The cargo bay of a transport drone is a closed case in two halves. This is the upper half, which keeps out rain. The cargo hangs from metal frames inside, not from the case. Datum: middle of the joint between the halves; x forward, y left, z up, in mm.
- Lower half: 1372 x 540 at the joint, corners of radius 40, with a 15 mm flange for bonding.
- On the left, both halves form a doorway whose edge lies at y 310: 566 wide at the joint, and up to z 130.
- Two metal frames stand across at x ±315, up to z 164.5 and out to y ±262.5, with outer corners of radius 105.
- 20 mm posts pass the roof at x ±315, y ±88. 18 mm spacers pass the sides at x ±315, z 52.
- The fuselage lies at z 180. Under it, screw heads of the landing legs reach down to z 173 at x ±599, y ±94.
- Sun, rain, downwash; 100 a year.

Since the frames carry the cargo, the lid can be a thin skin. ASA of 1.4 mm, thermoformed, gives weather resistance at low mass, and one mould is affordable for 100 a year. The 1.4 mm is the mean wall after forming: the sheet stretches to about 1.6 times its area, so it must start at about 2.2 mm, and the corners come out thinner.

The roof stands at z 166, just over the frames, 14 mm below the fuselage and 7 mm below the legs' screw heads. The sides lean in by 4 mm over their first 110 mm, which frees them from the mould. Above that they lean in at about 50 degrees, following the frames' round corners.

A 15 mm flange meets that of the lower half. The upper part of the doorway is formed in the same piece: a box that stands out of the left side, closed in the mould and then trimmed open at y 310, so that the seal gets one flat edge. The bonding flanges run out to that edge at the joint, so the seal is notched there to pass them. The holes are 23 mm round the posts and 20 mm round the spacers. This leaves room for sealant, and keeps load off the plastic.

The model, in FreeCAD:

```python
"""Cargo lid. Here the middle of the joint lies at z 310, not at 0 as in the brief; x and y are the same."""

import FreeCAD as App
import Part
from FreeCAD import Vector

CORNERS = [(1, 1), (1, -1), (-1, 1), (-1, -1)]
BRACKET_Y = 88
TUB = [(85, 560, 258), (310, 686, 270)]
LID, LID_T = [TUB[-1], (420, 680, 266), (476, 630, 200)], 1.4
SEAM_Z = TUB[-1][0]
POD_CORNER = 40
POD_EDGE = 16
POD_FLANGE = 15
POD_BLEND = 7
POD_BOND = 0.2
CRADLE_X = 315
CRADLE_SCREW_Z = 362
HANGER_Y = BRACKET_Y
HANGER_D = 20
CRADLE_SPACER_D = 18
COAMING_X, COAMING_Y, COAMING_TOP, COAMING_SLOPE, COAMING_BLEND = 283, 310, 440, 0.035, 12


def four(x, y):
    return [(sx * x, sy * y) for sx, sy in CORNERS]


def level(edges, z):
    return [e for e in edges if all(abs(p.z - z) < 0.01 for p in e.discretize(3))]


def rounded_rectangle(y, z, width, length, corner):
    """A wire with round corners, level at z about (0, y)."""
    dx, dy = width / 2 - corner, length / 2 - corner
    arcs = [Part.makeCircle(corner, Vector(sx * dx, y + sy * dy, z), Vector(0, 0, 1), start, start + 90)
            for sx, sy, start in [(1, 1, 0), (-1, 1, 90), (-1, -1, 180), (1, -1, 270)]]
    edges = []
    for i, arc in enumerate(arcs):
        following = arcs[(i + 1) % 4]
        edges += [arc, Part.makeLine(arc.Vertexes[-1].Point, following.Vertexes[0].Point)]
    return Part.Wire(edges)


def shell(outside, inside, holes):
    piece = outside.cut(inside)
    for point, direction, d, depth in holes:
        piece = piece.cut(Part.makeCylinder(d / 2, depth + 2, point - direction * depth, direction))
    return piece


def drafted(y, z, width, length, height, corner, slope):
    """A block with round corners that stands on z about (0, y), and narrows by slope toward its other end."""
    wires = [rounded_rectangle(y, z + rise, width - 2 * slope * abs(rise), length - 2 * slope * abs(rise), corner)
             for rise in (0, height)]
    return Part.makeLoft(wires, True, True)


HANGERS = four(CRADLE_X, HANGER_Y)


def lofted_box(rows, wall):
    """A tapering box with round corners, or the room inside it, which lies in and up by shares of the wall."""
    wires = [rounded_rectangle(0, z + rise * wall, 2 * (x - in_x * wall), 2 * (y - in_y * wall), POD_CORNER - wall)
             for z, x, y, in_x, in_y, rise in rows]
    return Part.makeLoft(wires, True, True)


COAMING_END = COAMING_Y + 30  # formed shut, and trimmed open


def coaming(wall, height):
    """The block that stands out of the left flank, from the seam up or down."""
    return drafted(COAMING_END / 2, SEAM_Z, 2 * (COAMING_X - wall), COAMING_END - 2 * wall, height, POD_EDGE + 4 - wall, COAMING_SLOPE)


def round_coaming(body):
    """The edges along which the coaming leaves the flank."""
    edges = []
    for e in body.Edges:
        ends = [e.Vertexes[0].Point, e.Vertexes[-1].Point]
        if (all(COAMING_X - 30 < abs(p.x) < COAMING_X + 1 and LID[-1][2] + 20 < p.y < TUB[-1][2] + 1 for p in ends)
                and abs(ends[0].z - ends[1].z) > 0.01):
            edges.append(e)
    return edges


def seam_plate(out, z, thickness):
    """A plate with the pod's outline at the seam, grown by so much."""
    pod = rounded_rectangle(0, z, 2 * (TUB[-1][1] + out), 2 * (TUB[-1][2] + out), POD_CORNER + out)
    end = rounded_rectangle(COAMING_END / 2, z, 2 * (COAMING_X + out), COAMING_END + 2 * out, POD_EDGE + 4 + out)
    pod, end = [Part.Face(wire).extrude(Vector(0, 0, thickness)) for wire in (pod, end)]
    plate = pod.fuse(end).removeSplitter()
    inner_corners = [e for e in plate.Edges
                     if all(abs(abs(v.X) - COAMING_X - out) < 0.01 and abs(v.Y - TUB[-1][2] - out) < 0.01 for v in e.Vertexes)]
    return plate.makeFillet(POD_BLEND, inner_corners)


def flange_root(body, z):
    face = next(f for f in body.Faces if abs(f.CenterOfMass.z - z) < 0.01 and len(f.Wires) > 1)
    return min(face.Wires, key=lambda wire: wire.Length).Edges


def lid_body(wall=0):
    """The lid as a solid that runs on below its flange, or the room inside it."""
    ledge = SEAM_Z + POD_BOND / 2 + LID_T - wall
    box = lofted_box([(*LID[0], 1, 1, 0), (*LID[1], 0.97, 0.98, -0.44), (*LID[2], 0.44, 0.37, -1)], wall)
    box = box.makeFillet(POD_EDGE - wall, level(box.Edges, LID[2][0] - wall))
    box = box.makeFillet(26 - wall, level(box.Edges, LID[1][0] - 0.44 * wall))
    block = coaming(wall, COAMING_TOP - wall - SEAM_Z)
    block = block.makeFillet(POD_EDGE - wall, level(block.Edges, COAMING_TOP - wall))
    body = box.fuse(block).removeSplitter()
    body = body.makeFillet(COAMING_BLEND + wall, round_coaming(body))
    body = body.fuse(seam_plate(POD_FLANGE + wall, ledge - 3, 3)).removeSplitter()
    return body.makeFillet(POD_BLEND + wall, flange_root(body, ledge))


LID_HOLES = [  # a bead of flexible sealant closes each round its post or spacer
    *[(Vector(x, y, LID[-1][0]), Vector(0, 0, 1), HANGER_D + 3, 5) for x, y in HANGERS],
    *[(Vector(x, y * LID[0][2], CRADLE_SCREW_Z), Vector(0, y, 0), CRADLE_SPACER_D + 2, 5) for x, y in four(CRADLE_X, 1)]]

piece = shell(lid_body(), lid_body(LID_T), LID_HOLES)
result = piece.cut(Part.makeBox(1600, 100, 400, Vector(-800, COAMING_Y, 200)))
Part.show(result)
```
